Please design the rear lid of a small drive. Three go into each arm, so 900 a year. Datum: the output axis and the case's rear rim (z 0), z pointing out of the drive; mm.

The case is 40 x 20, x -29.6 to 10.4. The lid may reach z 4.7, and nothing may stand out beyond that, because the drive sits in a close pocket. Four 2 mm screws, 30 long, hold the whole drive together from this side at x -27.4 and 8.2, y ±7.8; their heads are Ø3.8 and 1.66 high. The case has Ø2.2 locating holes at x -12, y ±7.6.

Inside, a circuit board lies against a ledge with its rear face at z -5.5. The lid must keep it there, touching it only at (7.4, 0) and (-8.2, ±6). The motor's two leads, Ø0.9, cross to the board behind the rim, about 1.6 deep. Indoors; the case may reach 75 °C.

This lid closes the drive and holds the circuit board, so the board needs no screws. Three Ø2 posts, 8.6 mm long, rise from the floor to the permitted spots and keep it on its ledge.

It is a shallow dish in glass-filled nylon, which stays stiff at 75 °C. At 900 a year, injection moulding forms dish, posts and pegs in one shot. The rim's wall is 1 mm and the floor 1.6 mm, with 0.7° of draft. That leaves 3.1 mm behind the case's rim, enough for the leads.

The corners are set back 1.8 mm for the screw heads, which then lie 0.14 mm below the rear face. Under each head 2.9 mm of nylon takes the clamping force. The set-backs are 0.2 mm deeper than the floor is thick, so the hollow's corners are cut off by 6.5 mm (ROOM_CORNER), which leaves at least 0.8 mm of nylon beside each set-back. At 4.9 mm each would break into the hollow beside its screw head, in a slit about 0.2 mm wide and 1.8 mm long.

Two pegs, Ø2.16 and 1.2 mm long, enter the case's Ø2.2 holes and place the lid. Each stands on a small rib and has a chamfered tip.

The model, in CadQuery:

```python
"""Flat cover. Here z = 0 is its rear face and z points into the drive; the case's rear rim is at CASE_Z."""

from math import copysign
import cadquery as cq

SERVO_L = 40
SERVO_W = 20
SERVO_R = 1
NOSE = 10.4  # output axis to the near end
MID_X = NOSE - SERVO_L / 2
CASE_Z = 4.7
CORNERS = [(MID_X + x, y) for x in (-17.8, 17.8) for y in (-7.8, 7.8)]  # the four long screws
DRAFT = 0.7
COVER_WALL = 1
COVER_FLOOR = 1.6
ROOM_CORNER = 6.5  # keeps the hollow clear of the set-backs, which are deeper than the floor
CASE_HOLE = 2.2
CASE_SCREW_Z = 1.8
PEGS = [(-12, -7.6), (-12, 7.6)]
PEG_L = 1.2
PILOT_PLAY = 0.04
MOUTH = 0.3
BOARD_Z = 10.2
BOARD_POSTS = [(7.4, 0), (-8.2, -6), (-8.2, 6)]


def level(z):
    return cq.Workplane("XY", origin=(0, 0, z))


def servo_plan():
    return cq.Sketch().rect(SERVO_L, SERVO_W).vertices().fillet(SERVO_R)


def room_plan():
    """The inside of a cover at its rim, clear of the corner screws."""
    return (
        cq.Sketch()
        .rect(SERVO_L - 2 * COVER_WALL, SERVO_W - 2 * COVER_WALL)
        .vertices()
        .chamfer(ROOM_CORNER)
        .reset()
        .vertices()
        .fillet(1)
    )


def cover_room(z, depth):
    """The hollow of a cover, from its rim at z."""
    return (
        cq.Workplane("XY", origin=(MID_X, 0, z))
        .placeSketch(room_plan())
        .extrude(depth, taper=DRAFT)
        .faces(">Z" if depth > 0 else "<Z")
        .edges()
        .fillet(0.5)
    )


def pilots(z, points, d, height):
    """Round pilots on the face at z, with a lead-in; d is their seat's."""
    return level(z).pushPoints(points).circle((d - PILOT_PLAY) / 2).extrude(height).faces(">Z").edges().chamfer(MOUTH)


def head_notches():
    """The rear cover's corners are set back for the heads of the long screws."""
    return (
        level(0)
        .pushPoints([(x + copysign(2, x - MID_X), y + copysign(2, y)) for x, y in CORNERS])
        .rect(8.2, 8.2)
        .extrude(CASE_SCREW_Z)
        .edges("|Z")
        .fillet(2.1)
    )


cover = (
    cq.Workplane("XY", origin=(MID_X, 0, CASE_Z))
    .placeSketch(servo_plan())
    .extrude(-CASE_Z, taper=DRAFT)
    .faces("<Z")
    .edges()
    .chamfer(0.5)
    .cut(cover_room(CASE_Z, COVER_FLOOR - CASE_Z))
    .cut(head_notches())
)
posts = level(COVER_FLOOR).pushPoints(BOARD_POSTS).circle(1).extrude(BOARD_Z - COVER_FLOOR, taper=DRAFT)
# two ribs carry the pegs
ribs = level(COVER_FLOOR).pushPoints(PEGS).rect(2.4, 4).extrude(CASE_Z - COVER_FLOOR, taper=DRAFT)
screw_holes = level(CASE_SCREW_Z).pushPoints(CORNERS).circle(CASE_HOLE / 2).extrude(CASE_Z - CASE_SCREW_Z)

result = (
    cover.union(posts)
    .union(ribs)
    .union(pilots(CASE_Z, PEGS, CASE_HOLE, PEG_L))
    .cut(screw_holes)
)
```
